Closes the electronics tray of a drone. The tray stands on a long tongue of the lower frame deck and would nod with vibration, so the lid should also steady it. Datum: the tray's middle; y points rearward, mm.

- Tray rim: 180 x 100 with 10 corner radii, and screw posts for 2.9 screws at (±84, ±28) and (±20, ±45).
- A 3 thick foam gasket lies on the rim and is to be pressed to 2. Its upper face is then level with the upper deck.
- That deck's front edge is at y 52. Two M5 frame bolts come through it at (±64, 64).
- A pressure sensor inside must breathe through a stick-on membrane 13 across.
- A plastic cover keeps rain off. 1,000 a year.

The pressed gasket and the upper deck are level, so one flat sheet can lie on both, and no bend is needed. I laser cut it from 2 mm 5052 and anodise it.

The outline follows the tray's rim. At the back two tabs, 28 mm wide, reach to y 72 and take the frame bolts in 5.5 mm holes. They tie the top of the tray to the upper deck while its foot stands on the lower one, so the tongue can no longer nod alone. This costs two tabs and no extra screws.

Eight 3.4 mm holes take the tray's own screws. They stand all round the rim, so the sheet presses the foam evenly.

In the middle is a 5 mm hole for the pressure sensor. The 13 mm membrane covers it with 4 mm of adhesive land all round.

The model, in CadQuery:

```python
"""Tray lid."""

import cadquery as cq

CROSS_Y = (-291, -81)
CROSS_BOLT_X = 64
CLEAR = {3: 3.4, 4: 4.5, 5: 5.5, 6: 6.6, 8: 9}  # ISO 273 medium
LID_T = 2
TRAY = (156, 84, 51)
TRAY_Y = -355
TRAY_RIM = 8
TRAY_R = 10
TRAY_LID_SCREWS = [(x, y) for x in (-84, 84) for y in (-28, 28)] + [(x, y) for x in (-20, 20) for y in (-45, 45)]
TRAY_VENT = (5, 13)
LID_TAB = 16
SIDES = (1, -1)


def both_sides(points):
    return [(side * x, y) for side in SIDES for x, y in points]


CROSS_BOLTS = both_sides([(CROSS_BOLT_X, y) for y in CROSS_Y])


def tray_rim():
    return (
        cq.Workplane("XY")
        .rect(TRAY[0] + 3 * TRAY_RIM, TRAY[1] + 2 * TRAY_RIM)
        .extrude(LID_T)
        .edges("|Z")
        .fillet(TRAY_R)
    )


LID_BOLTS = [(x, y - TRAY_Y) for x, y in CROSS_BOLTS[::2]]


def tray_lid():
    """Two tabs tie the tray to the top deck, which stiffens the tongue under it; the hole in the middle lets the barometer breathe."""
    tabs = (
        cq.Workplane("XY")
        .pushPoints([(x, y - LID_TAB) for x, y in LID_BOLTS])
        .rect(2 * LID_TAB - 4, 3 * LID_TAB)
        .extrude(LID_T)
        .edges("|Z")
        .fillet(6)
    )
    return (
        tray_rim()
        .union(tabs)
        .faces(">Z")
        .workplane(origin=(0, 0, 0))
        .pushPoints(TRAY_LID_SCREWS)
        .hole(CLEAR[3])
        .pushPoints(LID_BOLTS)
        .hole(CLEAR[5])
        .pushPoints([(0, 0)])
        .hole(TRAY_VENT[0])
    )


result = tray_lid()
```
